Each road wheel of a tracked robot hangs on a swinging arm, and 4,800 arms are needed a year; one shape must work with either face outward. Take the pivot's axis as datum, with the wheel's side as "forward".

The pivot bush is 10 mm outside, and its barrel is 5.5 mm long under a flange. The wheel's M6 axle is 24 mm forward and 22 mm down. A fixed rubber buffer, 10 mm across, stands 19 mm above the pivot and must limit the swing to 30 degrees, the wheel rising from its lowest position. A torsion spring's leg bears on the head of an M4 screw, 21.2 mm forward and 1.4 mm down, with up to 150 N; for heavy payloads the screw moves to 24.9 mm forward and 5.9 mm up. The wheel can carry 97 N, centred 15 mm to one side of the arm.

The wheel sits beside the arm, so its load twists it with 97 × 15 = 1,455 N mm. A 6 mm plate takes the bush's whole 5.5 mm barrel, which resists that tilt. Beside the 6.4 mm axle hole 11.6 mm of width remains, and the bending stress there is 1,455 / (11.6 × 6² / 6) = 21 MPa.

6061-T6 aluminium is light and holds an M4 thread. The outline is laser-cut, and then the bush's bore is reamed and the two spring holes are tapped. The plate is left uncoated.

A curved slot, 10.8 mm wide, runs round the buffer. Its ends stop the arm both ways, so one fixed buffer limits the full 30 degrees. The outline is a band drawn round the holes and the slot, with a hollow between axle and pivot. The bush's bore has a lead-in on both faces, so the plate can be used either way round.

CAD program (FreeCAD, mm):

```python
"""Arm plate. The pivot's axis is z; forward, the wheel's side, is -x, and up is +y."""

import math

import FreeCAD as App
import Part
from FreeCAD import Vector

LEAD_IN = 0.3
LEG, ARM_SWING, ARM_T = (-24, -22), 30, 6  # the axle from the pivot, the swing in degrees, the thickness; at full swing the teeth inside the track still pass under the spring's coil
BUSH_D = 10
STOP_R = 19
BUFFER_D = 10
STOP_PLAY = 0.8
AXLE_EYE, PIVOT_EYE, ANCHOR_EYE, STOP_EYE, ARM_WAIST = 9, 10, 6, 11.5, (-2, -24, -12)  # radii of the arm's outline
SPRING_WIRE = 3
SPRING_R = 11
SPRING_TURNS = 6.25
SPRING_LEAVES = 270 - 180 * (SPRING_TURNS % 1)  # the angle at which the spring's leg leaves its coil
SETTINGS = [(0, 14), (7, 20)]  # degrees of further preload, and reach along the leg: the anchor screws move to the second holes for loads over 15 kg
CLEAR = {3: 3.4, 4: 4.5, 6: 6.4}
CAP_HEAD = {3: (5.5, 2.5), 4: (7, 3), 5: (8.5, 4), 6: (10, 5)}  # ISO 4762: head, key


def polar(r, degrees, about=(0, 0)):
    return about[0] + r * math.cos(math.radians(degrees)), about[1] + r * math.sin(math.radians(degrees))


def bearing_of(a, b):
    return math.degrees(math.atan2(b[1] - a[1], b[0] - a[0]))


def wraps(circles):
    """A band drawn anticlockwise round circles (u, v, r): for each, the angle at which it arrives and the angle through which it wraps. A negative r is a hollow."""
    leave = [bearing_of(a, b) - math.degrees(math.acos((a[2] - b[2]) / math.dist(a[:2], b[:2]))) for a, b in zip(circles, circles[1:] + circles[:1])]
    return [(leave[k - 1], (leave[k] - leave[k - 1]) % 360 - 360 * (c[2] < 0)) for k, c in enumerate(circles)]


def arc_points(r, start, turn, about=(0, 0)):
    """The start, middle and end of an arc."""
    return [Vector(*polar(r, start + turn * f, about), 0) for f in (0, 0.5, 1)]


def band(circles):
    """The face inside such a band."""
    arcs = [arc_points(c[2], start, turn, c) for c, (start, turn) in zip(circles, wraps(circles))]
    edges = [e for a, b in zip(arcs, arcs[1:] + arcs[:1]) for e in (Part.Arc(*a).toShape(), Part.LineSegment(a[2], b[0]).toShape())]
    return Part.Face(Part.Wire(edges))


def arc_slot(r, start, turn, width):
    """The face of a round-ended slot along an arc about the origin."""
    end = start + turn
    arcs = [
        arc_points(r + width / 2, start, turn),
        arc_points(width / 2, end, 180, polar(r, end)),
        arc_points(r - width / 2, end, -turn),
        arc_points(width / 2, start + 180, 180, polar(r, start)),
    ]
    return Part.Face(Part.Wire([Part.Arc(*a).toShape() for a in arcs]))


SPRING_ANCHORS = [polar(reach, SPRING_LEAVES - turn - 90, polar(SPRING_R + (SPRING_WIRE + CAP_HEAD[4][0]) / 2, SPRING_LEAVES - turn)) for turn, reach in SETTINGS]


def mouths(part, d):
    """Both edges of a bore."""
    return [e for e in part.Edges if isinstance(e.Curve, Part.Circle) and math.isclose(e.Curve.Radius, d / 2)]


inset = math.degrees(STOP_PLAY / 2 / STOP_R)
outline = band([(*LEG, AXLE_EYE), ARM_WAIST, (0, 0, PIVOT_EYE), (0, STOP_R, STOP_EYE), (*polar(STOP_R, 90 + ARM_SWING), STOP_EYE), (*SPRING_ANCHORS[1], ANCHOR_EYE)])
arm = outline.extrude(Vector(0, 0, ARM_T))

holes = [
    Part.makeCylinder(BUSH_D / 2, ARM_T),
    Part.makeCylinder(CLEAR[6] / 2, ARM_T, Vector(*LEG, 0)),
]
holes += [Part.makeCylinder(2, ARM_T, Vector(*p, 0)) for p in SPRING_ANCHORS]  # M4
holes.append(arc_slot(STOP_R, 90 + inset, ARM_SWING - 2 * inset, BUFFER_D + STOP_PLAY).extrude(Vector(0, 0, ARM_T)))
for hole in holes:
    arm = arm.cut(hole)

arm = arm.makeChamfer(LEAD_IN, mouths(arm, BUSH_D))

result = arm
Part.show(result)
```
